- This bevel gear turns one drive shaft of a car differential. All positions run along its axis from the point where it crosses the pinions' axis at 90 degrees.
- It meshes with two opposed 10-tooth straight bevel pinions and must turn once for 1.4 of their turns. Their teeth: module 4.5 mm at 38.7 mm cone distance, 22.5 degrees, addendum 1.3 and dedendum 0.9 modules, 0.2 modules thicker than half the pitch, reaching from 24 to 44.8 mm.
- An 18 mm shaft crosses at the datum.
- Behind the gear: a thrust washer, 52 mm outside and 36.5 mm inside, with its near face at 31.05 mm; then a 36 mm counterbore with its floor at 41 mm.
- It enters the case through a 74 mm wide window.
- Drive shaft: spline ISO 4156, 25z x 1m x 30P, pushed in by hand; a spring ring catches behind the inner end and must release when levered.
- Load: 1,000 N m and 12 kN of thrust, in transmission fluid.
- 400,000 a year.

The ratio gives 14 teeth. The pinion's long addendum needs deep spaces here, so the dedendum is 1.5 modules and the addendum only 0.65, with teeth 0.2 modules thinner.

At 400,000 a year I forge the teeth to size in 16MnCr5 and do not cut them. The rim has 5 degrees of draft to leave the die and measures 72.7 mm at its widest, so it passes the window.

The back lies at 31.02 mm, 0.03 mm off the washer. The hub is ground to 35.94 mm for 0.06 mm of play and ends 1 mm short of the counterbore's floor. An undercut at its root lets the wheel finish both faces.

The spline is broached right through. Its outer mouth opens at 30 degrees to the axis, which closes the spring ring as the shaft is pushed in. The inner mouth is steeper, at 60 degrees: it holds the ring but still lets it be levered out. Carburising hardens teeth, spline and thrust face.

The part in CadQuery (millimetres):

```python
"""Side gear."""

from math import acos, asin, atan, copysign, cos, dist, hypot, pi, radians, sin, sqrt, tan
import cadquery as cq

RELIEF_W, RELIEF_DEPTH = 2, 0.3  # undercuts for grinding
SEAT_R = 46
SEAT_Z = 32.2
HUB_BORE = 36
CHAMFER = 1
FLAT_T = 1.15
CUP_T = 1.21
END_PLAY = 0.03
RUN_PLAY = 0.06
BEVEL_MODULE, BEVEL_PRESSURE, BACKLASH = 4.5, 22.5, 0.04
SIDE_TEETH, PINION_TEETH = 14, 10
ADDENDUM = {SIDE_TEETH: 0.65, PINION_TEETH: 1.3}  # in modules
DEDENDUM = {SIDE_TEETH: 1.5, PINION_TEETH: 0.9}  # in modules
THICKER = {SIDE_TEETH: -0.2, PINION_TEETH: 0.2}  # in modules
CROWN, TIP_RELIEF = 0.015, 0.02  # off each flank at toe and heel, and at its tip
FORGE_DRAFT, ROOT_FLARE = 5, 8  # the teeth leave a forging die
SIDE_OD, SIDE_FRONT, HUB_END = 72, 17, 40
TOE_LEDGE = 0.5  # between the flat front and the roots
UNDERCUT_R = 0.6  # at the hub's root
SIDE_BORE, SIDE_MOUTH = 24, 28  # bored before broaching
ENTRY_ANGLE, CATCH_ANGLE = 30, 60  # to the axis: the drive shaft's spring ring goes in by hand and is levered out
SPLINE_TEETH, SPLINE_MAJOR, SPLINE_PITCH, SPLINE_MINOR = 25, 26.5, 25, 24.1  # ISO 4156, 25z x 1m x 30P x 6H
SPLINE_PRESSURE, SPLINE_SPACE, SPLINE_FILLET = 30, 1.62, 0.2  # slides on a shaft's 1.571 teeth after the quench
CONE_DISTANCE = BEVEL_MODULE * sqrt(SIDE_TEETH**2 + PINION_TEETH**2) / 2
BACK_R = SEAT_R - CUP_T - END_PLAY
SIDE_BACK = SEAT_Z - FLAT_T - END_PLAY


def slope(angle):
    return tan(radians(angle))


def polar(r, angle):
    return r * cos(angle), r * sin(angle)


def around(tool, count):
    """Copies of a tool, evenly spaced about the Z axis."""
    return cq.Workplane("XY").polarArray(0, 0, 360, count).eachpoint(lambda loc: tool.val().moved(loc))


def involute(r, pitch_r, pressure):
    """How far an involute has turned between the pitch circle and r, in radians."""
    roll = acos(pitch_r * cos(pressure) / r)
    return tan(roll) - roll - tan(pressure) + pressure


def bevel_angles(teeth):
    """Root, pitch and tip cone angles, in radians."""
    pitch = asin(teeth * BEVEL_MODULE / 2 / CONE_DISTANCE)
    return pitch - atan(DEDENDUM[teeth] * BEVEL_MODULE / CONE_DISTANCE), pitch, pitch + atan(ADDENDUM[teeth] * BEVEL_MODULE / CONE_DISTANCE)


def bevel_flank(teeth):
    """Half a tooth space as (cone angle, half width) in radians: the round root, then the spherical involute."""
    root, pitch, tip = bevel_angles(teeth)
    base = asin(sin(pitch) * cos(radians(BEVEL_PRESSURE)))
    start = asin(sin(base) / cos(radians(ROOT_FLARE)))

    def turned(cone):
        roll = acos(cos(cone) / cos(base))
        return roll / sin(base) - atan(tan(roll) / sin(base))

    def half(cone):
        relief = TIP_RELIEF * max(0, (cone - pitch) / (tip - pitch))**3 / CONE_DISTANCE / sin(cone)
        return (pi / 2 - THICKER[teeth] + BACKLASH / 2 / BEVEL_MODULE) / teeth + turned(cone) - turned(pitch) + relief

    lean = radians(ROOT_FLARE) + half(start) * cos(start)
    radius = (half(start) * sin(start) - (start - root) * tan(lean)) / tan(pi / 4 - lean / 2)
    bottom = [(root + radius * (1 - cos(a)), radius * sin(a)) for a in ((pi / 2 - lean) * k / 4 for k in range(5))]
    return [(cone, width / sin(cone)) for cone, width in bottom] + [(cone, half(cone)) for cone in (start + (tip + 0.04 - start) * k / 7 for k in range(8))]


def bevel_gap(teeth, front):
    """One tooth space, tapering to the apex; the crown widens it toward toe and heel."""
    toe, back = bevel_toe(teeth, front), bevel_parting(teeth)
    ray = [polar(tan(cone), half) for cone, half in bevel_flank(teeth)]
    ray = [(x, -y) for x, y in ray[:0:-1]] + ray
    run = [0]
    for a, b in zip(ray, ray[1:]):
        run.append(run[-1] + dist(a, b))

    def crowned(x, y, z):
        along = (2 * hypot(x, y, z) - toe - BACK_R) / (BACK_R - toe)
        return x, y + copysign(CROWN * along**2, y) if y else 0, z

    gap = cq.Workplane("XY")
    for z in (front / 2, (front / 2 + back) / 2, back):
        gap = gap.spline([crowned(x * z, y * z, z) for x, y in ray], parameters=run).close()
    return gap.loft()


def bevel_parting(teeth):
    """The tooth spaces end here, just behind the heel."""
    return round(BACK_R * cos(bevel_angles(teeth)[0]) + 1)


def bevel_toe(teeth, front):
    """Cone distance of the teeth's small end, where their roots leave the flat front."""
    return front / cos(bevel_angles(teeth)[0])


def bevel_cone(teeth, front, od, back):
    """Corners of a bevel gear's half section: dished front, tip cone and drafted rim."""
    root, _, tip = bevel_angles(teeth)
    rim = od / 2 / tan(tip)
    return [(0, front), (front * tan(root) - TOE_LEDGE, front), polar(bevel_toe(teeth, front), pi / 2 - tip),
            (od / 2, rim), (od / 2 + (back - rim) * slope(FORGE_DRAFT), back)]


def spline_broach():
    """The hole of the internal spline: involute flanks and a flat root with fillets."""
    side = [polar(d / 2, SPLINE_SPACE / SPLINE_PITCH - involute(d / 2, SPLINE_PITCH / 2, radians(SPLINE_PRESSURE))) for d in (SIDE_BORE, SPLINE_PITCH, SPLINE_MAJOR)]
    other = [(x, -y) for x, y in side]
    space = (
        cq.Workplane("XY")
        .moveTo(SIDE_BORE / 2 - 1, 0)
        .lineTo(*side[0])
        .threePointArc(side[1], side[2])
        .lineTo(*other[2])
        .threePointArc(other[1], other[0])
        .close()
        .extrude(HUB_END)
        .edges("|Z").edges(">X")
        .fillet(SPLINE_FILLET)
    )
    return cq.Workplane("XY").circle(SPLINE_MINOR / 2).extrude(HUB_END).union(around(space, SPLINE_TEETH))


def turned_part(points):
    """A half section, revolved about the Z axis."""
    return cq.Workplane("XZ").polyline(points).close().revolve(360, (0, 0, 0), (0, 1, 0))


def make_side_gear():
    hub = (HUB_BORE - RUN_PLAY) / 2
    blank = turned_part([*bevel_cone(SIDE_TEETH, SIDE_FRONT, SIDE_OD, SIDE_BACK), (0, SIDE_BACK)])
    blank = blank.intersect(cq.Workplane("XY").sphere(BACK_R))
    neck = turned_part([(0, SIDE_BACK), (hub - RELIEF_DEPTH, SIDE_BACK), (hub - RELIEF_DEPTH, SIDE_BACK + RELIEF_W / 2), (hub, SIDE_BACK + RELIEF_W),
                        (hub, HUB_END - CHAMFER), (hub - CHAMFER, HUB_END), (0, HUB_END)])
    hub_root = cq.selectors.BoxSelector((-hub, -hub, SIDE_BACK - 0.1), (hub, hub, SIDE_BACK + 0.1), boundingbox=True)
    gear = blank.union(neck).edges(hub_root).fillet(UNDERCUT_R)

    flare = (SIDE_MOUTH - SIDE_BORE) / 2
    bore = turned_part([(0, SIDE_FRONT), (SIDE_MOUTH / 2, SIDE_FRONT), (SIDE_BORE / 2, SIDE_FRONT + flare / slope(CATCH_ANGLE)),
                        (SIDE_BORE / 2, HUB_END - flare / slope(ENTRY_ANGLE)), (SIDE_MOUTH / 2, HUB_END), (0, HUB_END)])
    return gear.cut(bore).cut(spline_broach()).cut(around(bevel_gap(SIDE_TEETH, SIDE_FRONT), SIDE_TEETH))


result = make_side_gear()
```
